The soft outer part of a grip on a hand clamping tool, moulded directly onto a stiff polypropylene core.

- Datum: the handle pivot; x runs back along the grip, z towards the palm side.
- Core: its surface is sunk 1.5 mm for this part, all round from a front edge that leans from x = 26.5 at the belly to about 20 at the back, as far as x = 57, then over the back only, to about x = 120. The finished surface must run flush into the bare core.
- A fin on the core stands up at x = 45 to z = 33, 7 mm wide and 1.6 mm thick at its tip. The back of the grip there lies at z = 22.
- Six windows in the core, between x = 31 and 54, lead to barbs on the steel tang.
- Job: cushion a 300 N squeeze, keep a wet or oily hand from slipping, and stop it from sliding forward.
- 60,000 a year.

Cushion and friction call for a thermoplastic elastomer, injected as a second shot so that no glue or fitting is needed. The 1.5 mm recess sets the general thickness, and its step gives the skin a clean edge.

The front part runs right round the core and fills the windows, so the skin is held by shape as well as by bond. The barbs press into the soft filling.

Over the fin the skin rises to z = 37. That makes a hand stop 15 mm high, soft outside and stiff inside, which narrows towards its tip.

Ten ribs cross the back at 6 mm pitch, leaning 20°. Each is ringed by a groove 0.9 mm wide and 0.6 mm deep, which leaves 0.9 mm of skin beneath. The ribs lie across the direction in which the hand would slip.

CAD program (FreeCAD, mm):

```python
"""Grip skin. Soft elastomer that cushions the palm and keeps the hand from slipping. It fills the windows, where the barbs press into it."""

import FreeCAD as App
import Part
from FreeCAD import Vector
from math import cos, degrees, dist, pi, radians, sin, tan

SIDE_PLAY = 0.2  # between each wall of the steel handle and the jaw's neck, which is NECK wide
NECK = 12
SHEET = 2
HALF = NECK / 2 + SIDE_PLAY + SHEET
SOCKET = 117
EDGE = [(12.3, 4.7), (SOCKET, 5.8)]  # free edge of the walls
CHANNEL = [(-20, HALF, 29.5, 3.5), (15, HALF, 22.2, 7.2),  # x, half width, height and radius of the steel handle's back
           (27, HALF - 0.12, 19.6, 7.1), (35, HALF - 0.2, 18.5, 7), (SOCKET, HALF - 1, 14, 6.2)]  # tapered in the grip
BARBS, BARB_FIRST, BARB_PITCH = 3, 31, 9  # on each free edge; they catch in windows of the grip core
BARB_LENGTH = 4.5
BARB_PLAY = 0.3
HAND_STOP_X = 45
GRIP = [(11, 13, 1.5, 32.5, 2.5, 0), (21, 12.5, 1.5, 29, 2.5, 0), (29, 12, 1.5, 26, 2.3, 0), (35, 12, 1.5, 24, 2.1, 0.5),
        (38.5, 12, 1.5, 23.5, 2.1, 2), (41, 12, 1.5, 23, 2.2, 6.5), (43, 12, 1.5, 22.5, 2.4, 12.5),
        (HAND_STOP_X, 12, 1.5, 22, 2.6, 15), (47, 12, 1.5, 21.5, 2.7, 12.5), (48.5, 12, 1.5, 21, 2.8, 6.5),
        (50.5, 12, 1.5, 21, 2.9, 2), (56, 12, 1.5, 20.5, 3, 0), (80, 11.5, 1.5, 19.5, 3.2, 0), (106, 11.5, 1.5, 18.5, 3.2, 0),
        (114, 11, 2.5, 18, 3.2, 0), (119, 10, 4, 17.5, 3.1, 0), (122.5, 8, 5.5, 16.5, 3, 0), (124.5, 5, 7.5, 15, 2.8, 0),
        (125, 2.5, 10, 13, 2.5, 0)]
HAND_STOP_FORM = (0.5, 0.032, 0.2)  # fullness, lean and rake that each mm of its height adds
WIDEST, BELLY_FULLNESS, GRIP_DRAFT = 11.5, 5, 0.04
GRIP_FRONT = 22.5
COLLAR = 4
COLLAR_LEAN = 12
SKIN_EDGE = [(57.5, 0), (59, 5), (62, 9), (71, 11), (82, 11), (99, 10), (109, 11), (117.5, 14.5), (122.5, 21)]
RIB_FIRST, RIB_PITCH, RIB_WIDTH, RIB_LEAN, GROOVE, GROOVE_DEPTH = 58, 6, 4, 20, 0.9, 0.6
RIB_FEET = [11, 12, 12.5, 12.5, 12.5, 12, 11.5, 11.5, 12.5, 14.5]  # each rib ends this high on the sides
SKIN, GRIP_TIGHT = 1.5, 0.05
FIN = [(16, 4, 14), (33, 1.6, 7)]  # height, thickness and width of the core inside the hand stop
WINDOW_FLOOR = 5  # the windows come in from both sides, to this far from the middle


def polar(r, angle):
    return Vector(r * cos(radians(angle)), 0, r * sin(radians(angle)))


EDGE_START = Vector(EDGE[0][0], 0, EDGE[0][1])
EDGE_WAY = (Vector(EDGE[1][0], 0, EDGE[1][1]) - EDGE_START).normalize()
BARB_ROOTS = [EDGE_START + EDGE_WAY * (BARB_FIRST - EDGE[0][0] + k * BARB_PITCH) for k in range(BARBS)]


def channel(inset):
    """All that lies inside the handle's outer face, less inset; it runs on past the free edges."""
    sections = []
    for x, half, back, radius in CHANNEL:
        w, h, r = half - inset, back - inset, radius - inset
        m = r * (1 - cos(pi / 4))
        sections.append(Part.Wire([
            Part.makeLine(Vector(x, -w, -20), Vector(x, w, -20)),
            Part.makeLine(Vector(x, w, -20), Vector(x, w, h - r)),
            Part.Arc(Vector(x, w, h - r), Vector(x, w - m, h - m), Vector(x, w - r, h)).toShape(),
            Part.makeLine(Vector(x, w - r, h), Vector(x, r - w, h)),
            Part.Arc(Vector(x, r - w, h), Vector(x, m - w, h - m), Vector(x, -w, h - r)).toShape(),
            Part.makeLine(Vector(x, -w, h - r), Vector(x, -w, -20)),
        ]))
    return Part.makeLoft(sections, True, True)


def clamped_spline(points, start, end):
    """A cubic spline through the points, one unit of parameter apart, with these derivatives at its ends."""
    last = len(points) - 1
    poles = [points[0], points[0] + start * (1 / 3), *points[1:-1], points[-1] - end * (1 / 3), points[-1]]
    for _ in range(30):  # each round brings the inner poles closer to where the curve meets the points
        for i in range(1, last):
            a = 1 / 4 if i == 1 else 1 / 6
            c = 1 / 4 if i == last - 1 else 1 / 6
            poles[i + 1] = (points[i] - poles[i] * a - poles[i + 2] * c) * (1 / (1 - a - c))
    curve = Part.BSplineCurve()
    curve.buildFromPolesMultsKnots(poles, [4] + [1] * (last - 1) + [4], [float(k) for k in range(last + 1)], False, 3)
    return curve.toShape()


def quarter(x, half, crown, fullness, lean=0, rake=0):
    """A quarter of a section of the grip, from its widest line to the parting: a superellipse that leans in and rakes back."""
    turns = [pi * k / 12 for k in range(7)]
    unit = [polar((cos(t) ** fullness + sin(t) ** fullness) ** (-1 / fullness), degrees(t)) for t in turns]
    points = [Vector(x + rake * sin(p.z * pi / 2) ** 2, half * p.x * (1 - lean * p.z ** 2),
                     WIDEST + (crown - WIDEST) * p.z * (1 - GRIP_DRAFT * p.x)) for p in unit]
    return clamped_spline(points, Vector(0, 0, points[1].z - WIDEST), points[-1] - points[-2])


def even(rows, count=40):
    """Rows at even steps, on curves that pass through the given ones and never overshoot them."""
    steps = [dist(a, b) for a, b in zip(rows, rows[1:])]
    rates = [[(v - u) / h for u, v in zip(a, b)] for a, b, h in zip(rows, rows[1:], steps)]
    slopes = [rates[0], *([2 * p * q / (p + q) if p * q > 0 else 0 for p, q in zip(a, b)] for a, b in zip(rates, rates[1:])), rates[-1]]
    for i in range(count):
        s, k = i * sum(steps) / (count - 1), 0
        while k < len(steps) - 1 and s > steps[k]:
            s, k = s - steps[k], k + 1
        t = s / steps[k]
        yield [a + t * t * (3 - 2 * t) * (b - a) + s * (1 - t) * ((1 - t) * p - t * q)
               for a, b, p, q in zip(*rows[k:k + 2], *slopes[k:k + 2])]


def grip_body(inset=0, hand_stop=True):
    """The hand stop narrows to a square tip, and its ridge runs forward as it fades into the sides."""
    sections = []
    for x, half, belly, back, fullness, stop in even([(*row[:5], row[5] * hand_stop) for row in GRIP]):
        squarer, lean, rake = (stop * rate for rate in HAND_STOP_FORM)
        x, half = x * (1 - inset / GRIP[-1][0]) - rake, half - inset
        shapes = [(back + stop - inset, fullness + squarer, lean, rake), (belly + inset, BELLY_FULLNESS)]
        if back - belly > 3 * inset:
            sections.append(Part.Wire([quarter(x, side, *shape) for side in (half, -half) for shape in shapes]))
    return Part.makeLoft(sections, True, False, False, 8)


def skin_zone():
    """Where the soft skin covers the core: right round behind the collar, then along the back. It widens outward for draft."""
    sections = []
    for y, grow in ((-15, 0.3), (0, 0), (15, 0.3)):
        edge, front = [Vector(x + grow, y, z) for x, z in SKIN_EDGE], Vector(GRIP_FRONT + COLLAR - grow, y, 0)
        top = front + polar(50, 90 + COLLAR_LEAN)
        curve = Part.BSplineCurve()
        curve.interpolate(edge)
        sections.append(Part.Wire([curve.toShape(), *Part.makePolygon([edge[-1], top, front, edge[0]]).Edges]))
    return Part.makeLoft(sections, True, True)


def under_skin():
    """The core where the skin covers it, with a fin that stiffens the hand stop and windows for the barbs."""
    body = grip_body(SKIN, hand_stop=False)
    fin = Part.makeLoft([Part.Wire([Part.Ellipse(Vector(HAND_STOP_X, wide / 2, z), Vector(HAND_STOP_X - thick / 2, 0, z),
                                                 Vector(HAND_STOP_X, 0, z)).toShape()])
                         for z, thick, wide in FIN], True, True)
    windows = []
    for root in BARB_ROOTS:
        x, z = root.x + BARB_LENGTH / 2, root.z + 2 * BARB_PLAY - 6 / 2
        ends = []
        for y in (15, WINDOW_FLOOR):
            draft = (15 - y) * tan(radians(1))
            w, h = (BARB_LENGTH + 3 * BARB_PLAY) / 2 - draft, 6 / 2 - draft
            ends.append(Part.makePolygon([Vector(x - w, y, z - h), Vector(x + w, y, z - h), Vector(x + w, y, z + h),
                                          Vector(x - w, y, z + h), Vector(x - w, y, z - h)]))
        window = Part.makeLoft(ends, True, True)
        windows += [window, window.mirror(Vector(0, 0, 0), Vector(0, 1, 0))]
    return fin.fuse(body).cut(windows)


def socket():
    """The room for the handle, GRIP_TIGHT small all round."""
    above = Part.makeBox(300, 100, 50, Vector(-150, -50, 0))
    above.Placement = App.Placement(EDGE_START + Vector(0, 0, GRIP_TIGHT), App.Rotation(Vector(1, 0, 0), EDGE_WAY))
    return channel(GRIP_TIGHT).common(above)


def grooves():
    """A groove round each of the ribs that cross the back."""
    floor, up = grip_body(GROOVE_DEPTH), polar(15, 90 + RIB_LEAN)
    start, width = Vector(0, -15, 0), Vector(RIB_WIDTH, 0, 0)
    outline = Part.Face(Part.makePolygon([start, start + width, start + width + up, start + up, start]))
    rib = outline.makeOffset2D(-GROOVE).extrude(Vector(0, 30, 0))
    groove = outline.extrude(Vector(0, 30, 0)).cut(rib)
    cut = [groove.translated(Vector(RIB_FIRST + k * RIB_PITCH, 0, foot)) for k, foot in enumerate(RIB_FEET)]
    return Part.makeCompound(cut).cut(floor)


outer, inner, zone, cut, room = grip_body(), under_skin(), skin_zone(), grooves(), socket()
result = outer.common(zone).cut(inner).cut(cut).cut(room).removeSplitter()
Part.show(result)
```
